This one squirts coolant up into the cut, round a moving wire. It screws into the top face of a machine's lower arm; take that face, at the wire, as datum.

The hole is M12, through a 12 mm flange. Below it the wire comes off a wheel, 38 under the datum, and the wheel's rim comes up to 17 under it. The wire is 0.18 thick and may lean 3° any way about the point where it leaves the wheel. It must never touch your part. Steel beams with the work on them pass 30 above the datum. The arm ends 25 in front of the wire. Coolant arrives from the rear through a hose barb with an M8 stud 10 long and an 11 mm hexagon, at about 0.4 bar. Most of it should go up, not down onto the wheel. Expect grit and sparks nearby. 200 a year.

Coolant takes the easier way out, so the two ends differ: a throat of 4 toward the wheel and a mouth of 8 toward the work. By area that is 1 to 4.

Both have to clear the leaning wire. The throat's upper end is 31 above the wheel's tangent point and the mouth's rim is 63. At 3.4° the wire's edge is off by 1.9 and 3.8, just inside the radii of 2 and 4. Between them a 6 mm bore follows the same cone.

The body is turned from acetal, which doesn't rust or conduct and is cheap to replace. It stands 25 high, 5 under the beams. It is 32 in diameter, with room for the barb's thread beside the bore, and tapers to 13 at the top. The M12 stub is 10 long and stays 7 above the wheel.

A milled flat gives the barb's hexagon a seat. Its tapped hole enters the wide bore 7 above the arm, beyond the throat.

The model, in build123d:

```python
"""Nozzle."""

from build123d import *

ADD, CUT = Mode.ADD, Mode.SUBTRACT
UP = (0, 0, 1)
REAR = (1, 0, 0)
FAR = (0, 1, 0)
RELIEF = 3
NOZZLE_L = 25
NOZZLE_D = 32
NOZZLE_BORES = (6, 8)
NOZZLE_THROAT = 4
NOZZLE_LENGTHS, NOZZLE_INLET_Z = (NOZZLE_L, 50), (7, 26)  # the first of each pair is this nozzle's, the second a longer one's
NOZZLE_CONE_L, NOZZLE_STEPS = 11, (-7, 2)  # where the throat ends and the mouth begins
BARB_THREAD = 8
BARB_STUD_L = 10


def span(size, middle=0):
    return middle - size / 2, middle + size / 2


def mid(reach):
    return sum(reach) / 2


def facing(point, way):
    """A place at the point with its z along the way."""
    return Plane(point, x_dir=FAR if abs(way[0]) == 1 else REAR, z_dir=way).location


def pad(sketch, axis, reach, mode=ADD, draft=0, edge=0, bevel=0):
    """Extrudes a sketch along an axis; the sketch shows the other two axes in the order x, y, z.
    With draft it narrows from the first limit to the second, where its edge is rounded or bevelled."""
    root, tip = reach if draft else sorted(reach)
    plane, way = {"X": (Plane.YZ.offset(root), REAR), "Y": (Plane.XZ.offset(-root), FAR), "Z": (Plane.XY.offset(root), UP)}[axis]
    step = Vector(way) * (tip - root)

    def tapered(face):
        solid = Solid.extrude_taper(face if face.normal_at().Z > 0 else -face, (0, 0, step.length), draft)
        if edge:
            solid = solid.fillet(edge, solid.faces().sort_by(Axis.Z)[-1].edges())
        if bevel:
            solid = solid.chamfer(bevel, None, solid.faces().sort_by(Axis.Z)[-1].edges())
        return plane * (solid if step.dot(plane.z_dir) > 0 else solid.mirror(Plane.XY))
    add([tapered(face) if draft else Solid.extrude(plane * face, step) for face in sketch.faces()], mode=mode)


def block(x, y, z, mode=ADD, r=0, axis="Z", **taper):
    """A box between the given limits, its edges along the axis rounded. A list of limits across the axis makes a pattern."""
    us, vs, reach = {"X": (y, z, x), "Y": (x, z, y), "Z": (x, y, z)}[axis]
    centres = {}
    for u in us if isinstance(us, list) else [us]:
        for v in vs if isinstance(vs, list) else [vs]:
            centres.setdefault((abs(u[1] - u[0]), abs(v[1] - v[0])), []).append((mid(u), mid(v)))
    with BuildSketch() as section:
        for size, places in centres.items():
            with Locations(*places):
                if r:
                    RectangleRounded(*size, r)
                else:
                    Rectangle(*size)
    pad(section.sketch, axis, reach, mode, **taper)


def rod(axis, d, reach, *centres, mode=ADD, **taper):
    with BuildSketch() as section, Locations(*(centres or [(0, 0)])):
        Circle(d / 2)
    pad(section.sketch, axis, reach, mode, **taper)


def bore(axis, d, reach, *centres):
    rod(axis, d, reach, *centres, mode=CUT)


def turned(axis, profile, mode=ADD):
    """Revolves a closed profile of (diameter, station) about an axis through the origin."""
    with BuildSketch() as section:
        Polygon(*[(d / 2, s) for d, s in profile], align=None)
    lie = {"X": Rot(0, 90, 0), "Y": Rot(-90, 0, 0), "Z": Rot()}[axis]
    add(lie * Solid.revolve(Plane.XZ * section.face(), 360, Axis.Z), mode=mode)


NOZZLE_INLETS = [facing((NOZZLE_BORES[1] / 2 + BARB_STUD_L, 0, z), REAR) for z in NOZZLE_INLET_Z]
length = NOZZLE_LENGTHS[0]
mouth = NOZZLE_BORES[1]
inlet = NOZZLE_INLETS[0]

entry, (throat, step) = NOZZLE_BORES[0], NOZZLE_STEPS
with BuildPart() as body:
    turned("Z", [(NOZZLE_THROAT, -10), (11, -10), (12, -9.5), (12, -RELIEF), (9.6, -RELIEF), (9.6, 0), (NOZZLE_D, 0), (NOZZLE_D, length - NOZZLE_CONE_L), (mouth + 5, length), (mouth, length),
                 (mouth, step), (entry, step), (entry, throat), (NOZZLE_THROAT, throat)])
    with Locations(inlet):
        block(span(20), span(16), (0, 3), CUT)
        bore("Z", BARB_THREAD, (-BARB_STUD_L, 0))
        bore("Z", 6.8, (-inlet.position.X, 0))

result = body.part
```
